The servo that indexes a lathe turret drives this gear first. Its pinion has 28 teeth, module 1.25, 20°, and the gear must slow it 18:7 at a centre distance of 62.5 mm.

The gear sits on a shaft against a shoulder, our datum, with lengths counted rearward. The seat is 20.02 mm across and 16 mm long, with a 0.6 mm radius at the shoulder. It has a square-ended key 6 × 6 × 12 mm, from 2 to 14 mm, standing 2.5 mm proud. A shim follows at 16 mm and the casing's wall at 18 mm. The pinion's teeth reach from −1 to 17 mm.

Space is tight. Another gear's face lies 1 mm ahead of the shoulder, and a 27 mm spacer turns on an axis 60.75 mm from ours.

Expect 34 N·m at peak, reversing, in gear oil. Make 200 a year.

With 28 teeth on the pinion, 18:7 needs 72 teeth. The tips are then 92.5 mm across and pass the neighbouring spacer with 60.75 − 46.25 − 13.5 = 1 mm to spare.

Between the other gear and the casing there is no length for a hub, so this is a plain toothed disc, 16 mm wide, with 1 mm free in front and 2 mm behind.

It is turned from 16MnCr5, broached, hobbed and carburised; the bore and faces are ground. The bore is 20 mm for a shrink fit on the 20.02 mm seat. The fit should hold an estimated 108 N·m, still to be tested. The key backs it up: alone it would bear 3,430 N on 12 × 2.5 mm, or 114 N/mm².

The bore's 0.8 mm chamfers clear the 0.6 mm radius at the shoulder, so the gear's face seats fully.

The part in FreeCAD (millimetres):

```python
"""First wheel."""

import math
import FreeCAD as App
import Part
from FreeCAD import Vector

TOOL_R = 0.5
STAGE_1 = (1.25, 28, 72, 432, 16)
BACKLASH = 0.08
FIRST_SEAT = 20
KEYS = {6: (6, 3.5, 2.8), 8: (7, 4, 3.3), 14: (9, 5.5, 3.8)}  # DIN 6885 by width: height, depth in shaft and in hub
FIRST_KEY = (6, 12, 440)


def hub_keyway(d, width):
    reach = d / 2 + KEYS[width][2]
    slot = Part.makeBox(reach, width, 200, Vector(0, -width / 2, -100))
    return slot.makeFillet(TOOL_R, [e for e in slot.Edges if e.BoundBox.ZLength > 100])


def hub_bore(d, length, edge=0.5):
    r = d / 2
    lower = Part.makeCone(r + edge, r, edge)
    middle = Part.makeCylinder(r, length - 2 * edge, Vector(0, 0, edge))
    upper = Part.makeCone(r, r + edge, edge, Vector(0, 0, length - edge))
    return lower.fuse([middle, upper])


def half_tooth(module, teeth, r):
    """Half the angle that a 20 degree involute tooth fills at radius r, in radians."""
    pressure = math.radians(20)
    roll = math.acos(min(1, module * teeth / 2 * math.cos(pressure) / r))
    return (math.pi / 2 - BACKLASH / module) / teeth + math.tan(pressure) - pressure - math.tan(roll) + roll


def spline(points):
    curve = Part.BSplineCurve()
    curve.interpolate(points)
    return curve.toShape()


def spur_teeth(module, teeth, z, width):
    """A toothed wheel with one tooth on +x."""
    pitch = module * teeth / 2
    tip, root, form = pitch + module, pitch - 1.25 * module, max(pitch * math.cos(math.radians(20)), pitch - 0.85 * module)
    radii, step = [form + (tip - form) * f for f in (0, 0.25, 0.6, 1)], 2 * math.pi / teeth

    def at(r, angle):
        return Vector(r * math.cos(angle), r * math.sin(angle), z)

    rising = [at(r, -half_tooth(module, teeth, r)) for r in radii]
    falling = [at(r, half_tooth(module, teeth, r)) for r in reversed(radii)]
    tooth = [
        spline(rising),
        Part.Arc(rising[-1], at(tip, 0), falling[0]).toShape(),
        spline(falling),
        Part.Arc(falling[-1], at(root, step / 2), at(form, step - half_tooth(module, teeth, form))).toShape(),
    ]
    edges = [edge.rotated(Vector(0, 0, 0), Vector(0, 0, 1), 360 * k / teeth) for k in range(teeth) for edge in tooth]
    return Part.Face(Part.Wire(edges)).extrude(Vector(0, 0, width))


module, _, teeth, _, width = STAGE_1
wheel = spur_teeth(module, teeth, 0, width)
wheel = wheel.cut(hub_bore(FIRST_SEAT, width, 0.8))
wheel = wheel.cut(hub_keyway(FIRST_SEAT, FIRST_KEY[0]))

result = wheel
Part.show(result)
```
